A desk figure stands on the lid of a clear case. This piece lies under the lid and carries the figure's loads to four posts. Datum: centre of the case, x right, y rear, in mm.

- Posts: M2.5, 4.5 across flats, at (-20.3, -24.1), (31.8, -19.1), (31.8, 8.9) and (-19.1, 24.1). Their screw heads are 4.5 across and 0.6 high.
- Lid: 2 thick, lies flat on top.
- Figure: 2.2 screws from below at (±10, -9) and (±10, 12).
- Case walls: 74 x 55 inside. The piece also centres the lid.
- Keep open: the USB socket, x below -24.3, y 5.4 to 17.4; the power jack's mouth, x below -32.7, with a 12 plug grip round y -19.1; the lid's rear slot, x -12.5 to 31.5 behind y 21; and the front row of sockets, x -3 to 30 in front of y -22.6, where a connector between x 1.6 and 21.2 reaches back to y -20.1.
- Load: 100 N rearward, 21.6 above the lid.
- 20 a year.

The load's moment at this plate's mid-height is 100 x 25 = 2,500 N mm. I choose clear acrylic 3 mm thick. The section through the rear figure screws is the one to watch, because the USB bay leaves 60 mm there and the two holes take 5. If it bore the whole moment, the stress would be 2,500 / (55 x 3² / 6) = 30 MPa, against about 70 for the sheet. The rise at the holes' edges is to be tested.

The outline is 73.6 x 54.6 mm, 0.2 clear of the walls on each side, so the plate centres the lid. Bays are cut out round the sockets and the connector, with all corners rounded to 1.5 mm because a sharp inner corner starts cracks in acrylic.

The laser cuts everything but the seats of the post screws. Those are sunk on the mill, 4.8 mm across and 0.8 deep, so the 0.6 mm heads lie below the surface and the lid stays flat.

The part in CadQuery (millimetres):

```python
"""Lid plate."""

import cadquery as cq

SIDES = (-1, 1)
UNO_W, UNO_D, UNO_PITCH = 68.58, 53.34, 2.54
UNO_HOLES = [(13.97, 2.54), (66.04, 7.62), (66.04, 35.56), (15.24, 50.8)]
POWER_ROW = (39.37, 2.54)
ANALOGUE_ROW = (57.15, 2.54)
USB_AT, USB_SIZE = (-6.35, 38.1), (16.3, 12, 10.9)  # USB type B socket
JACK_AT = (-1.9, 7.6)
JACK_FRONT = 3.5
CASE_W = 78
CASE_D = 59
CASE_WALL = 2
POST_PASS_D, POST_SINK_D, POST_SINK = 2.7, 4.8, 0.8  # the post screws' clearance holes, and the counterbores for their heads, under the lid
PLATE_T, PLATE_PLAY, PLATE_R = 3, 0.2, 1.5  # the plate also locates the lid between the walls
NOTCH_W = 13
SLOT_W, SLOT_Y, SLOT_END_X, FRONT_SLOT_X, REAR_SLOT_X = 5, 23.5, 31.5, -3, -12.5  # slots in the lid over the socket rows
FIGURE_Y = 4  # seam, neck and shoulders, behind the middle of the case
STAND_SCREWS = [(s * 10, y) for y in (-13, 8) for s in SIDES]  # x, y of the figure's screws up through plate and lid, from the figure's own origin, FIGURE_Y behind the case's centre
STAND_PASS_D = 2.6
PH_PITCH = 2
STRIP_PLACES = 7
STRIP_KEY = 4
STRIP_X = (POWER_ROW[0] + ANALOGUE_ROW[0]) / 2 - (STRIP_KEY - STRIP_PLACES // 2) * UNO_PITCH
STRIP_BACK = 1.5


def on_uno(place):
    """A place on the controller, in the case's frame."""
    return place[0] - UNO_W / 2, place[1] - UNO_D / 2


def ways(count, pitch=PH_PITCH):
    return [(k - (count - 1) / 2) * pitch for k in range(count)]


POSTS = [on_uno(hole) for hole in UNO_HOLES]
INSIDE_X, INSIDE_Y = CASE_W / 2 - CASE_WALL, CASE_D / 2 - CASE_WALL
STAND_HOLES = [(x, y + FIGURE_Y) for x, y in STAND_SCREWS]


def lid_plate_blank():
    """The plate before its post holes and their counterbores."""
    (usb_x, usb_y), (jack_x, jack_y), (strip_x, row_y) = on_uno(USB_AT), on_uno(JACK_AT), on_uno((STRIP_X, POWER_ROW[1]))
    last_socket = on_uno(ANALOGUE_ROW)[0] + ways(6, UNO_PITCH)[-1]
    bays = [  # from one corner to the other
        ((-CASE_W, usb_y - NOTCH_W / 2), (usb_x + USB_SIZE[0] + 1, usb_y + NOTCH_W / 2)),
        ((-CASE_W, -CASE_D), (jack_x + JACK_FRONT + 1, jack_y + NOTCH_W / 2)),
        ((REAR_SLOT_X, SLOT_Y - SLOT_W / 2), (SLOT_END_X, CASE_D)),
        ((FRONT_SLOT_X, -CASE_D), (last_socket + PLATE_R, row_y + PLATE_R)),
        ((FRONT_SLOT_X, -CASE_D), (strip_x + (STRIP_PLACES + 2) * UNO_PITCH / 2, row_y + STRIP_BACK + UNO_PITCH + 1)),
    ]
    plate = cq.Workplane("XY").box(
        2 * (INSIDE_X - PLATE_PLAY), 2 * (INSIDE_Y - PLATE_PLAY), PLATE_T, centered=(True, True, False)
    )
    for (x0, y0), (x1, y1) in bays:
        bay = cq.Workplane("XY").box(x1 - x0, y1 - y0, PLATE_T, centered=False).translate((x0, y0, 0))
        plate = plate.cut(bay)
    return (
        plate.edges("|Z")
        .fillet(PLATE_R)
        .faces(">Z")
        .workplane(origin=(0, 0, PLATE_T))
        .pushPoints(STAND_HOLES)
        .hole(STAND_PASS_D)
    )


result = (
    lid_plate_blank()
    .faces(">Z")
    .workplane(origin=(0, 0, PLATE_T))
    .pushPoints(POSTS)
    .cboreHole(POST_PASS_D, POST_SINK_D, POST_SINK)
)
```
